We need the piece that lets a castor screw into the foot of a tubular cart upright.

The upright is S355 tube, 25.4 mm outside and 22.2 mm nominal bore, with a weld seam inside that varies a little. It is plated after your piece is fixed in. The castor has an M12 × 1.75 stem, 25 mm long above its hexagon, and a 2.5 mm lock washer goes between hexagon and your piece.

In the worst case the castor pushes up with 957 N while a door sill bends the joint by 93 Nm at the tube's end. The castor must be replaceable; your piece stays for the life of the cart. Quantity: 20,000 a year.

Weight should pass into the tube by contact, so the piece is a bush with a 2 mm flange as wide as the tube, 25.4 mm. The tube's end stands on it, and a weld all round the flange's edge takes the bending. With a tube modulus of 670 mm³, 93 Nm gives 139 MPa beside the weld.

The body is 21.7 mm in diameter, 0.5 mm under the nominal bore, to slip past the seam. A lead-in 2 mm long and 0.5 mm deep starts it in the tube.

The M12 thread runs through all 22 mm. The stem offers 25 − 2.5 = 22.5 mm, so the whole thread is used, and the through hole lets the plating bath drain.

C10C is ductile enough for cold heading and welds well. At 20,000 a year, heading from wire, then piercing and tapping, wastes far less steel than turning from 25.4 mm bar. It is plated together with the upright.

CAD program (CadQuery, mm):

```python
"""Insert. Bush with an M12 thread for a castor; its flange is welded to the tube's end."""

import cadquery as cq

STEM_D = 12
POST_D = 25.4
POST_WALL = 1.6  # the upright's nominal wall
POST_BORE = POST_D - 2 * POST_WALL
INSERT_L, INSERT_FLANGE, INSERT_LEAD = 20, 2, 2
INSERT_D = POST_BORE - 0.5  # slips into the narrowest bore of welded tube

insert = (
    cq.Workplane("XZ")
    .moveTo(STEM_D / 2, -INSERT_FLANGE)
    .lineTo(POST_D / 2, -INSERT_FLANGE)
    .lineTo(POST_D / 2, 0)
    .lineTo(INSERT_D / 2, 0)
    .lineTo(INSERT_D / 2, INSERT_L - INSERT_LEAD)
    .lineTo(INSERT_D / 2 - INSERT_LEAD / 4, INSERT_L)
    .lineTo(STEM_D / 2, INSERT_L)
    .close()
    .revolve(360, (0, 0, 0), (0, 1, 0))
)

result = insert
```
